- Cap for the top of a robot's head; it covers three assembly screws and carries a touch key's disc.
- Datum: head centre, z up, in mm.
- Deck of the skull: flat at z 44, radius 33, 2 thick.
- Holes in the deck, free for locating: 3 across at (24, 0) and (−12, ±21). Two slots for holding, 6.8 wide, run from y ±10.4 to ±12.9.
- Touch disc: 34 across, glued on at z 55, fitted last.
- The key's spring electrode stands on the deck's middle and must press on the cap's underside at z 53.4.
- Dealers must get the cap off again without marks, once the disc is removed.
- Glossy, touched often, indoors. 3,000 a year.

The cap hides screws and must come off again, so it snaps on. ABS moulds glossy and is springy enough for hooks.

The shell curves from 32.7 mm radius at the deck up to a low rim round the disc. Its roof is 1.6 mm thick, which puts the underside where the electrode ends. Three pegs of 2.8 mm locate it in the deck's holes. Solid ones would be 3.8 mm thick where they meet the shell, which is only 2.1 mm there, and the glossy top would show three sink marks. So each peg is a cross of two ribs over its whole length, 1 mm thick at the shell and 0.8 mm at the tip. A round end below the deck would trap the steel between the ribs. The ribs' edges keep to the outline of a round peg, so they locate in the deck's holes as well as a solid one.

Two hooks, 6 mm wide and about 1.2 thick, hang 11.5 mm from the roof and catch under the deck. They bend 0.6 mm on the way in: 1.5 × 1.2 × 0.6 / 11.5² = 0.8% strain, low for ABS.

The ledge of each barb would be an undercut. I open a window in the roof above it, so a blade of the mould reaches the ledge and no slide is needed. The windows lie within 16.2 mm of the centre, under the 17 mm radius of the disc. With the disc off, a thin blade frees the hooks through them.

The model, in CadQuery:

```python
"""Crown. Covers the skull's screws. Three pegs locate it, and two hooks catch under the deck"""

import math
import cadquery as cq

WALL, RIB, BOSS_DRAFT, PLAY = 2, 1.2, 0.6, 0.15
CROWN_Z = 44
CROWN_R = 33
TOUCH_D = 34
TOUCH_Z = 55
HOOK_Y = 12.8
HOOK_W = 6
HOOK_BARB = 0.7
CROWN_PEGS = [(24, 0), (-12, 21), (-12, -21)]


def tan(degrees):
    return math.tan(math.radians(degrees))


def slab(size, z0, z1, y=0, draft=BOSS_DRAFT):
    """A block of the given size at z0 that narrows by its draft toward z1."""
    narrower = 2 * abs(z1 - z0) * tan(draft)
    return (
        cq.Workplane("XY", origin=(0, y, z0))
        .rect(*size)
        .workplane(offset=z1 - z0)
        .rect(size[0] - narrower, size[1] - narrower)
        .loft(ruled=True)
    )


def turned(profile, corner, r):
    """A body of revolution about z through (radius, z), with one corner of the profile rounded."""
    sketch = (
        cq.Sketch()
        .polygon(profile + profile[:1])
        .vertices(cq.selectors.NearestToPointSelector((*corner, 0)))
        .fillet(r)
    )
    return cq.Workplane("XZ").placeSketch(sketch).revolve(360, (0, 0, 0), (0, 1, 0))


def crown_room():
    shoulder = (23.3, TOUCH_Z - 2.6)
    return turned(
        [(0, CROWN_Z), (CROWN_R - 2.6, CROWN_Z), shoulder, (TOUCH_D / 2, TOUCH_Z - 1.6), (0, TOUCH_Z - 1.6)],
        shoulder,
        14,
    )


def hook_window():
    """The way of the steel that forms a barb's ledge. With the touch disc off, a blade frees the hook through it"""
    return slab((HOOK_W + 1, 2.8), CROWN_Z - WALL - PLAY, TOUCH_Z + 0.5, y=HOOK_Y + 1.4, draft=-BOSS_DRAFT)


under = CROWN_Z - WALL
side = [
    (HOOK_Y - RIB, under - 2.4),
    (HOOK_Y - 0.25, under - 2.4),
    (HOOK_Y + HOOK_BARB, under - 0.75),
    (HOOK_Y + HOOK_BARB + 0.2, TOUCH_Z - 1),
    (HOOK_Y - RIB - 0.15, TOUCH_Z - 1),
]
hook = (
    cq.Workplane("YZ")
    .polyline(side)
    .close()
    .extrude(9, both=True)
    .intersect(slab((HOOK_W, 60), TOUCH_Z, under - 4))
)

peg = (
    cq.Workplane("XZ")
    .polyline([
        (0, CROWN_Z - 3.4),
        (1.1, CROWN_Z - 3.4),
        (1.37, CROWN_Z - 2.9),
        (1.4, CROWN_Z),
        (1.8, CROWN_Z),
        (1.95, TOUCH_Z),
        (0, TOUCH_Z),
    ])
    .close()
    .revolve(360, (0, 0, 0), (0, 1, 0))
)
# Of the round peg only a cross of two thin ribs is left, so that the glossy top shows no sink marks
cross = slab((1.1, 5), TOUCH_Z + 1, CROWN_Z - 4).union(slab((5, 1.1), TOUCH_Z + 1, CROWN_Z - 4))
peg = peg.intersect(cross)
under_roof = (
    crown_room()
    .rotate((0, 0, 0), (0, 0, 1), 60)
    .translate((0, 0, 1))
    .union(cq.Workplane("XY", origin=(0, 0, CROWN_Z - 5)).circle(28).extrude(6))
)

shoulder = (24.5, TOUCH_Z - 0.8)
crown = turned(
    [
        (0, CROWN_Z),
        (CROWN_R - 0.3, CROWN_Z),
        (CROWN_R - 0.3, CROWN_Z + 0.6),
        shoulder,
        (TOUCH_D / 2 + 0.1, TOUCH_Z + 1.1),
        (TOUCH_D / 2 + 0.1, TOUCH_Z),
        (0, TOUCH_Z),
    ],
    shoulder,
    20,
).cut(crown_room())
for x, y in CROWN_PEGS:
    crown = crown.union(peg.translate((x, y, 0)).intersect(under_roof))
for angle in (0, 180):
    crown = crown.union(hook.rotate((0, 0, 0), (0, 0, 1), angle))
    crown = crown.cut(hook_window().rotate((0, 0, 0), (0, 0, 1), angle))

result = crown
```
